Two upright panels enclose the cupboard of a miniature sideboard, left and right, which makes 6,000 a year. Measure from the inner face (x = 0, outward positive), the front edge (y = 0) and mid-height (z = 0). The boards' faces lie at z = ±24, with channels 4.2 mm wide and 26.2 long whose corners have a 0.8 mm radius; the lower channel is 1.5 mm deep and the upper 1.9. A shelf 3 mm thick and 23 deep meets the panel at z = 0, flush with the front edge, and its end reaches 1.3 mm past the inner face. A 3 mm back stands behind the shelf, from y = 23 to 26, and reaches equally far. The shelf carries 2 N. A door's hinge edge, 2 mm in radius, turns about an upright axis 2.5 mm in front of the front edge.

Since the shelf is at mid-height, I can make the panel symmetrical top to bottom. Turned end for end it becomes the opposite side, so one piece serves both.

It is cherry, 26 x 4 x 51 mm, with the grain upright, cut from planed strip. The height fills the 48 mm between the boards plus 1.5 mm in each channel, which leaves 0.4 mm free at the top. The upright edges are rounded to 0.7 mm, because square ones would foul the 0.8 mm radius in the channels' corners.

A housing for the shelf, 3.1 mm high, and a rebate for the back, 3 mm wide, are both 1.5 mm deep and routed in one set-up. They leave 2.5 mm of wood behind them. The shelf then bears on a ledge rather than on glued end grain.

The part in CadQuery (millimetres):

```python
"""Side. Inner face on x = 0, front edge on y = 0; turned end for end, it is the other side."""

import cadquery as cq

CLEAR_H = 48  # between the boards
FIT = 0.1  # room for glue
SIDE_T = 4
PANEL_T = 3  # the shelf; the back is as thick
CASE_REAR = 18  # outer face of the back, from the middle of the sideboard's depth
HOUSING = 1.5  # depth of the housing and the rebate, and how far the side enters each channel
HOUSING_R = 0.8  # what the cutter leaves in the corners of the boards' channels
DOOR_T = 4
HINGE_GAP = 0.5  # to the front edge of the side
HINGE_Y = -10.5  # the door's axis, from the middle of the sideboard's depth
CASE_FRONT = HINGE_Y + DOOR_T / 2 + HINGE_GAP
SIDE_W, SIDE_H = CASE_REAR - CASE_FRONT, CLEAR_H + 2 * HOUSING
SHELF_D = SIDE_W - PANEL_T

side = (
    cq.Workplane("XY")
    .box(SIDE_T, SIDE_W, SIDE_H, centered=(False, False, True))
    .edges("|Z")
    .fillet(HOUSING_R - FIT)
)

# housing for the shelf
housing = (
    cq.Workplane("YZ")
    .rect(SIDE_W, PANEL_T + FIT, centered=(False, True))
    .extrude(HOUSING)
)

# rebate for the back
rebate = (
    cq.Workplane("YZ")
    .moveTo(SHELF_D, 0)
    .rect(PANEL_T, SIDE_H, centered=(False, True))
    .extrude(HOUSING)
)

result = side.cut(housing).cut(rebate)
```
